- Pivot of the release lever in the latch of a forearm orthosis. The lever swings 4° at each opening.
- Datum: outer face of the first cheek of a steel bracket. The cheeks lie at 0 to 1.5 mm and 6.5 to 8 mm, and are drilled to suit the pin.
- Between them turns a bronze hub, 4.8 mm long, bored 3.0 mm.
- Load across the pin: 85 N, from the latch's tooth and the lever's spring together.
- The bracket moves in a slot whose wall is 0.6 mm from the first cheek, so nothing may stand out of its faces.
- The cheeks are thin and must not be drawn together on the hub.
- It never has to come out again. Wet with sweat. Yearly need: 2,000.

With 0.6 mm beside the bracket there is no room for a screw head or a clip, and the pin stays in for good. A rivet set flush at both ends suits that.

The head is a cone of 4.2 mm sunk in the first cheek. The shank, 2.96 mm in diameter, runs in the 3.0 mm hub and ends in a shoulder at 6.5 mm, on the inner face of the second cheek. Peening therefore closes on the shoulder and can't squeeze the cheeks onto the hub. The tail is 2.4 mm in diameter and is spread to 3.4 mm in a countersink.

The tail is the smallest section: half of 85 N on 4.5 mm² is 9 MPa of shear. Bending asks more of the shank. The cheeks carry it at their middles, 3.25 mm to each side of the hub's middle, and the hub spreads the load over 4.8 mm, so the moment is 42.5 x (3.25 - 1.2) = 87 N mm. On a diameter of 2.96 mm that is 34 MPa, where soft stainless steel yields at about 200 MPa. The hub bears 85 / (3 x 4.8) = 6 MPa.

Strength is no issue, so I choose 304, which is soft enough to peen and stays bright in sweat. The piece is turned from bar with a straight tail, 2.35 mm in diameter and 1.8 mm long. This passes the 2.4 mm hole in the second cheek, and has just the metal to fill hole and countersink when it is peened. The program draws the pin as set.

The part in FreeCAD (millimetres):

```python
"""Lever pin."""

import FreeCAD as App
import Part
from FreeCAD import Vector

BRACKET_W = 8
BRACKET_T = 1.5
PIVOT_D = 3
PIVOT_PLAY = 0.04
RIVET_HEAD_D = 4.2
RIVET_TAIL_D = 2.4
RIVET_SET_D = 3.4


def rivet_profile(play=PIVOT_PLAY):
    """Half the section of the lever's pin as it is set: sunk head, shank, a shoulder that keeps the cheeks apart, and a tail that is peened flush."""
    shank, tail, shoulder = (PIVOT_D - play) / 2, RIVET_TAIL_D / 2, BRACKET_W - BRACKET_T
    return [(RIVET_HEAD_D / 2, 0), (shank, RIVET_HEAD_D / 2 - shank), (shank, shoulder), (tail, shoulder), (tail, BRACKET_W - RIVET_SET_D / 2 + tail), (RIVET_SET_D / 2, BRACKET_W)]


profile = rivet_profile()
bore = 0

points = [(bore / 2, profile[0][1]), *profile, (bore / 2, profile[-1][1])]
section = Part.Face(Part.makePolygon([Vector(x, 0, z) for x, z in points + points[:1]]))

result = section.revolve(Vector(0, 0, 0), Vector(0, 0, 1), 360)
Part.show(result)
```
